Notes in a cash drawer would fly about when it jerks open, so each of the four stacks needs a hinged hold-down. Datum: the hinge axis, at the middle of the bay.
- The hinge is two eyes, 2.1 mm bore, from 23 to 30 mm either side of the middle. They are curled from sheet with only a 1 mm gap, and the piece must go in without tools.
- The bay is 70 mm wide at its narrowest; its floor lies 28 mm below the axis. Stacks reach 15 mm.
- An extension spring of about 3.6 N is anchored 12 mm behind and 6.5 below the axis. With the hold-down on the floor, its line should pass about 9 mm below the axis.
- Force on the notes: 0.5 to 2 N.
- Lifted by a finger, it must stay up by itself.
- Clean, dry, handled all day. 200,000 a year.

A single bent wire can be hinge pin, arm and foot at once. It is 1.8 mm stainless spring steel 301, CNC-bent and stress-relieved; it needs no plating where fingers rub it.

The two legs are 40 mm apart and 45 mm long. Their upper ends turn outwards for 10 mm, which puts 7 mm of straight wire in each eye. The legs can be squeezed together to spring the ends in.

At the bottom the wire turns inwards to form two feet on the notes, then runs back up the middle as a narrow tongue. The tongue ends 22 mm from the hinge, and the spring hooks over it. With the feet on the floor, 36 mm ahead of the hinge, 3.6 N × 9 mm / 36 mm gives about 0.9 N.

Raised by some 65 degrees, the tongue carries the spring's line past the hinge, and the same spring then holds the wire up.

Every bend has a 3 mm radius at the wire's centre, so one tool makes them all.

The model, in CadQuery:

```python
"""Gripper."""

import cadquery as cq

WIRE_D, WIRE_R, GRIPPER_L, GRIPPER_W, LOOP_L, LOOP_R, PIVOT_L = 1.8, 3, 45, 40, 22, 4, 10
GRIPPER_HALF = [(GRIPPER_W / 2 + PIVOT_L, 0), (GRIPPER_W / 2, 0), (GRIPPER_W / 2, -GRIPPER_L), (LOOP_R, -GRIPPER_L), (LOOP_R, -LOOP_L)]
GRIPPER_PATH = [(x, y, 0) for x, y in GRIPPER_HALF] + [(-x, y, 0) for x, y in GRIPPER_HALF[::-1]]

line = cq.Wire.makePolygon([cq.Vector(*p) for p in GRIPPER_PATH]).fillet(WIRE_R)

result = cq.Workplane("ZY", origin=GRIPPER_PATH[0]).circle(WIRE_D / 2).sweep(line)
```
